Lower plate of a multirotor's body; 60 a year, outdoors, as light as possible. Origin at the body's centre, x right, y rear; all positions mirror to four quadrants unless signed.

- Arm roots, on lines 40 degrees from x: M4 at 238 and 272 along the line, 16 either side; 4 mm dowels at 255, 16 either side, their spacing scattering by 0.07. Each root pulls this plate outward along its line with 1,490 N.
- Leg sockets: four M4 on a 24 circle at (159.9, 135), at 45 degrees to x.
- M3 screws: (105, 169), (105, 247), (144, 70), (80, 22); circuit board (±63, +88) and (±63, +142).
- Thread-forming screws of 2.9, in holes of 3.4: (156, 222) into the corner posts, (152, 234) into the rail hangers below.
- Covers below, at front and rear: pans of 256 x 66 with their middle at y 208 and flanges 11.5 wide, held by the M3 screws at x 105.
- Webs above, with 24 mm tabs: 1.5 thick at x 156 to 157.5, tabs at y 45; 1.2 thick at y 164 to 165.2, tabs at x 45.
- Damper necks of 8 at (30, 46); cable grommets for 12 mm holes at (120, 70) and (0, -95).
- Corner posts' inner faces: x 162, y 253, with a bevel between them from (149.2, 253) to (162, 240.2).

The pull from the arm roots picks the material. If one dowel takes all of it, the hole sees 1,490 / (4 x 1.2) = 310 MPa in 1.2 mm sheet. 6061 yields at about 275; 7075 at about 500. So it's 7075, cut flat by laser.

Four ears, 50 wide, run out along the arm lines to 281 from the centre. The leg sockets lie on almost the same lines, so the ears carry their screws too.

Two round dowel holes would need an exact spacing. Each root gets one reamed hole of 4 and one slot of 5 x 4.05 that points at it. The slot gives way along the dowels' line and still holds along the arm. Holes and slots are finished on the mill in one set-up; the laser cuts the rest.

Web slots are 2 mm longer than the tabs and slightly wider than the sheet, so bonded webs drop in. Two openings of 240 x 58, at front and rear, take out weight where no neighbour needs metal.

The part in FreeCAD (millimetres):

```python
"""Lower deck."""

import math
import FreeCAD as App
import Part
from FreeCAD import Vector


def sin(angle):
    return math.sin(math.radians(angle))


def cos(angle):
    return math.cos(math.radians(angle))


def tan(angle):
    return math.tan(math.radians(angle))


CLEAR = {3: 3.4, 4: 4.5, 5: 5.5}  # ISO 273, medium
BEARER = 8
ARM_ANGLE = 40  # from the cross axis
ARM_ANGLES = (-ARM_ANGLE, ARM_ANGLE, 180 - ARM_ANGLE, 180 + ARM_ANGLE)
ARM_Z = 606
FOLD_R = 335  # the joint face of the fold, from the centre
ROOT_H = 56
ROOT_SCREWS = [(x, y) for x in (-97, -63) for y in (-16, 16)]
ROOT_DOWEL, ROOT_DOWELS = 4, [(-80, -16), (-80, 16)]  # they take the shear between root and deck
DOWEL_SLOT_L, DOWEL_SLOT_W = 5, 4.05  # in the decks, one dowel of each pair stands in a slot that points at the other; width +-0.02
BODY_X = 164
BODY_Y = 255
CORNER = 14
LOWER_T = 1.2
PANEL_T = 1.5
STIFFENER_Y = 160
DECK_Z = ARM_Z - ROOT_H / 2
LOWER_Z = DECK_Z - LOWER_T
CORNER_WALL = 2
DECK_EAR_R, DECK_EAR_W = 281, 50
WEB_X, WEB_TABS, TAB_L = 156, (-45, 45), 24
CROSS_WEB_Y, CROSS_WEB_T = STIFFENER_Y + BEARER / 2, 1.2  # against the stiffener tubes under the upper deck; with the side webs they close the body into a box
CORNER_SCREW = (156, 222)
CHIN_SCREW_X, CHIN_SCREW_Y, SIDE_STANDOFF = 105, (169, 247), (144, 70)
CHIN_SCREWS = [(sx * CHIN_SCREW_X, sy * y) for sy in (-1, 1) for y in CHIN_SCREW_Y for sx in (-1, 1)]
SIDE_STANDOFFS = [(sx * SIDE_STANDOFF[0], sy * SIDE_STANDOFF[1]) for sy in (-1, 1) for sx in (-1, 1)]
CHIN_Y = 208
CHIN_SIZE = (256, 66)
DAMPER_AT = (30, 46)
DAMPER_HOLE = 8
SIGNAL_BOARD_Y = 115
SIGNAL_SCREWS = (126, 54)
REGULATOR_AT = (80, 0)
REGULATOR_PITCH = 44
SIGNAL_GROMMET, FEED_Y = (120, 70), -95
LEAD_HOLE = 12
SKID_X = 395
SKID_Z = 23
LEG_Y = 135
LEG_SPLAY = 23
LEG_PCD = 24
HANGER_AT = (152, 234)
ORIGIN, UP = Vector(0, 0, 0), Vector(0, 0, 1)


def corners(x, y):
    """The four points at plus and minus x and y, in the order of the arms."""
    return [(x, -y), (x, y), (-x, y), (-x, -y)]


def on_circle(diameter, angles):
    return [(diameter / 2 * cos(a), diameter / 2 * sin(a)) for a in angles]


def leg_x(z):
    """Where a leg's axis stands at that height."""
    return SKID_X - (z - SKID_Z) * tan(LEG_SPLAY)


def on_arm(angle, x, y):
    """A point of the arm's own frame, in the deck's frame."""
    p = App.Rotation(UP, angle).multVec(Vector(x, y, 0))
    return p.x, p.y


def upright_edges(shape):
    return [e for e in shape.Edges if abs(e.Vertexes[0].Z - e.Vertexes[-1].Z) > LOWER_T / 2]


def holes(diameter, points):
    """Round cutters through the deck."""
    return [Part.makeCylinder(diameter / 2, LOWER_T + 2, Vector(x, y, -1)) for x, y in points]


def slot(length, width, point, angle=0):
    """A cutter with round ends through the deck, of that overall length."""
    r = width / 2
    s = length / 2 - r
    wire = Part.Wire([
        Part.LineSegment(Vector(-s, -r, 0), Vector(s, -r, 0)).toShape(),
        Part.Arc(Vector(s, -r, 0), Vector(s + r, 0, 0), Vector(s, r, 0)).toShape(),
        Part.LineSegment(Vector(s, r, 0), Vector(-s, r, 0)).toShape(),
        Part.Arc(Vector(-s, r, 0), Vector(-s - r, 0, 0), Vector(-s, -r, 0)).toShape(),
    ])
    face = Part.Face(wire).rotated(ORIGIN, UP, angle).translated(Vector(point[0], point[1], -1))
    return face.extrude(Vector(0, 0, LOWER_T + 2))


DECK_SCREWS = [on_arm(angle, FOLD_R + x, y) for angle in ARM_ANGLES for x, y in ROOT_SCREWS]
DOWEL_HOLES, DOWEL_SLOTS = [[on_arm(angle, FOLD_R + x, (-1) ** k * y) for k, angle in enumerate(ARM_ANGLES)] for x, y in ROOT_DOWELS]
LEG_SCREWS = on_circle(LEG_PCD, range(45, 360, 90))
LEG_TOPS = corners(leg_x(LOWER_Z), LEG_Y)


def deck_outline(inset):
    """The body's plan with an ear, four screw holes, a dowel hole and a dowel slot for each arm root."""
    x, y, cut = BODY_X - inset, BODY_Y - max(inset, PANEL_T), CORNER - inset / 2
    points = [(x, cut - y), (x, y - cut), (x - cut, y), (cut - x, y),
              (-x, y - cut), (-x, cut - y), (cut - x, -y), (x - cut, -y)]
    outline = Part.makePolygon([Vector(u, v, 0) for u, v in points + points[:1]])
    body = Part.Face(outline).extrude(Vector(0, 0, LOWER_T))
    ear = Part.makeBox(DECK_EAR_R, DECK_EAR_W, LOWER_T, Vector(0, -DECK_EAR_W / 2, 0))
    plan = body.multiFuse([ear.rotated(ORIGIN, UP, angle) for angle in ARM_ANGLES]).removeSplitter()
    plan = plan.makeFillet(4, upright_edges(plan))

    cutters = holes(CLEAR[4], DECK_SCREWS)
    cutters += holes(ROOT_DOWEL, DOWEL_HOLES)
    cutters += [slot(DOWEL_SLOT_L, DOWEL_SLOT_W, p, angle + 90) for p, angle in zip(DOWEL_SLOTS, ARM_ANGLES)]
    cutters += holes(CLEAR[3], CHIN_SCREWS + SIDE_STANDOFFS + corners(*CORNER_SCREW))
    cutters += [slot(TAB_L + 2, PANEL_T + 0.2, (side * (WEB_X + PANEL_T / 2), v), 90) for side in (-1, 1) for v in WEB_TABS]
    cutters += [slot(TAB_L + 2, CROSS_WEB_T + 0.3, (u, end * (CROSS_WEB_Y + CROSS_WEB_T / 2))) for end in (-1, 1) for u in WEB_TABS]
    return plan.cut(cutters)


SIGNAL_SPACERS = [(x, SIGNAL_BOARD_Y + y) for x, y in corners(SIGNAL_SCREWS[0] / 2, SIGNAL_SCREWS[1] / 2)]
REGULATOR_SCREWS = [(side * REGULATOR_AT[0], REGULATOR_AT[1] + y) for side in (1, -1) for y in (-REGULATOR_PITCH / 2, REGULATOR_PITCH / 2)]
DECK_GROMMETS = corners(*SIGNAL_GROMMET) + [(0, FEED_Y)]

deck = deck_outline(CORNER_WALL + 0.2)

length, width = CHIN_SIZE[0] - 16, CHIN_SIZE[1] - 8
window = Part.makeBox(length, width, LOWER_T + 2, Vector(-length / 2, -width / 2, -1))
window = window.makeFillet(10, upright_edges(window))

cutters = [window.translated(Vector(0, end * CHIN_Y, 0)) for end in (-1, 1)]
cutters += holes(CLEAR[4], [(x + u, y + v) for x, y in LEG_TOPS for u, v in LEG_SCREWS])
cutters += holes(CLEAR[3], SIGNAL_SPACERS + REGULATOR_SCREWS + corners(*HANGER_AT))
cutters += holes(DAMPER_HOLE, corners(*DAMPER_AT))
cutters += holes(LEAD_HOLE, DECK_GROMMETS)

result = deck.cut(cutters)
Part.show(result)
```
